A padded sitting box of about 10 kg is carried about a studio by hand, and needs a handle on each of its four walls.

- The walls are 12 mm plywood under vinyl, with pilot holes for 4.8 mm screws, 180 mm apart at mid-height. Wide washers of 15 mm go under the screw heads.
- One handle may lift the whole box with a jerk: 200 N.
- Fingers must go behind it, yet it should stand out less than 30 mm from the wall.
- People sit and lie on the box, so the handle must not hurt a leg that meets it.
- A grip, 2 mm thick, is sewn on the outside of its middle afterwards.

Four per box make 1,600 a year.

A rigid handle would bruise a leg, so this is a soft strap: webbing 38 mm wide and 2 mm thick, cut to length. It gives way when someone leans on it.

It is fixed with slack, so that its middle stands 22 mm off the wall for the fingers. The outer face is then 24 mm out, which leaves room for the grip within the 30 mm. From there it slopes down to a flat foot at each screw.

Each foot has a 5 mm hole and runs 14 mm beyond it, with corners rounded to 12 mm so that no point lifts. The washer spreads the pull round the hole. Across a hole 33 x 2 mm of webbing is left. The strap measures 190 mm between screws 180 mm apart, so 200 N at its middle draws it out only 31 mm, and at that shallow angle each end takes about 310 N. The webbing still sees only 4.7 MPa.

The model, in CadQuery:

```python
"""Handle."""

import math

import cadquery as cq

SIDES = 1, -1
WEB = 38
HANDLE_SCREWS = 180
HANDLE_HOLE = 5
HANDLE_T = 2
HANDLE_END = 12
HANDLE_R = [14, 60]  # inside radii of the bends at the foot and at the top
HANDLE_TOP = 40
HANDLE_RISE = 22
HANDLE_FOOT = 14

foot_bend = HANDLE_SCREWS / 2 - HANDLE_FOOT
end = HANDLE_SCREWS / 2 + HANDLE_FOOT
slope = math.atan2(HANDLE_RISE, foot_bend - HANDLE_TOP)
foot_r, top_r = HANDLE_R

# Centres of the two bends
foot_x = foot_bend + (foot_r + HANDLE_T / 2) * math.tan(slope / 2)
foot_z = HANDLE_T + foot_r
top_x = HANDLE_TOP - (top_r + HANDLE_T / 2) * math.tan(slope / 2)
top_z = HANDLE_RISE - top_r


def on_foot(r):
    """Point where the foot's bend of radius r meets the slope."""
    return foot_x - r * math.sin(slope), foot_z - r * math.cos(slope)


def on_top(r):
    """Point where the top's bend of radius r meets the slope."""
    return top_x + r * math.sin(slope), top_z + r * math.cos(slope)


handle = (
    cq.Workplane("XZ")
    .moveTo(0, HANDLE_RISE + HANDLE_T)
    .lineTo(top_x, HANDLE_RISE + HANDLE_T)
    .tangentArcPoint(on_top(top_r + HANDLE_T), relative=False)
    .lineTo(*on_foot(foot_r))
    .tangentArcPoint((foot_x, HANDLE_T), relative=False)
    .lineTo(end, HANDLE_T)
    .lineTo(end, 0)
    .lineTo(foot_x, 0)
    .tangentArcPoint(on_foot(foot_r + HANDLE_T), relative=False)
    .lineTo(*on_top(top_r))
    .tangentArcPoint((top_x, HANDLE_RISE), relative=False)
    .lineTo(0, HANDLE_RISE)
    .close()
    .extrude(WEB / 2, both=True)
    .mirror("YZ", union=True)
)
handle = handle.faces("<X or >X").edges("|Z").fillet(HANDLE_END)

holes = (
    cq.Workplane("XY")
    .pushPoints([(s * HANDLE_SCREWS / 2, 0) for s in SIDES])
    .circle(HANDLE_HOLE / 2)
    .extrude(HANDLE_T)
)

result = handle.cut(holes)
```
